On top of a gear housing on a press brake, a shaft end sticks out and turns. It needs a cover against fingers, mill scale and dust.

Datum: the housing's flat top, on the shaft's axis.

- Shaft: 15 mm in diameter, ends 30 mm above the top, turns at up to 23 a minute. It comes out of a 16 mm hole with grease behind it.
- Housing: the flat is 76 mm wide, with a rounded edge beyond. Two M3 threads, 8 mm deep, lie at radius 32.5 on opposite sides.
- Screws: the machine's common M3 x 16 cap screws, with heads of 5.5 mm.
- No load but an occasional knock.
- 300 a year, one for each machine.

A small round cover, 300 times a year, isn't worth a mould. I turn it from acetal bar, which doesn't rust and won't score the shaft if a knock pushes it over.

The blind bore is 19 mm wide and 32 deep. That leaves 2 mm round the shaft and 2 mm above its end, with 3 mm of roof.

The flange is 76 mm, as wide as the housing's flat. Its 9 mm thickness comes from the screws: of their 16 mm, 7 go into threads 8 deep. With less than 8 mm they would meet the end of the thread before they clamp.

The dome starts at 56 mm, which leaves 1.75 mm beside the screw heads, and narrows to a rounded top.

The model, in OpenSCAD:

```openscad
// Stem cap. It covers the shaft's end and stands on the housing's flat top at z = 0.

$fn = 96;
eps = 0.01;

SIDES = [-1, 1];
// diameters and heights
STEM_CAP = [56, 35];
STEM_CAP_FLANGE = [76, 9];
STEM_CAP_BORE = [19, 32];
ENCODER_PCD = 65;  // circle of the screws
ENCODER_TH = 3.2;  // clearance holes for the M3 screws

d = STEM_CAP[0];
h = STEM_CAP[1];
flange = STEM_CAP_FLANGE[0];
t = STEM_CAP_FLANGE[1];

round_r = d / 8;                  // rounding of the top edge
slope = atan2(d / 4, h - t);      // the cone's lean from the vertical
round_x = d / 4 - round_r * tan((90 - slope) / 2);
steps = 24;

module profile() {
    polygon(concat(
        [[0, 0], [flange / 2, 0], [flange / 2, t], [d / 2, t]],
        [for (i = [0 : steps])
            let (a = slope + (90 - slope) * i / steps)
            [round_x + round_r * cos(a), h - round_r + round_r * sin(a)]],
        [[0, h]]
    ));
}

// A hole up from the bottom face
module drill(d, depth) {
    translate([0, 0, -eps])
        cylinder(d = d, h = depth + eps);
}

difference() {
    rotate_extrude() profile();
    drill(STEM_CAP_BORE[0], STEM_CAP_BORE[1]);
    for (s = SIDES)
        translate([s * ENCODER_PCD / 2, 0, 0])
            drill(ENCODER_TH, t + eps);
}
```
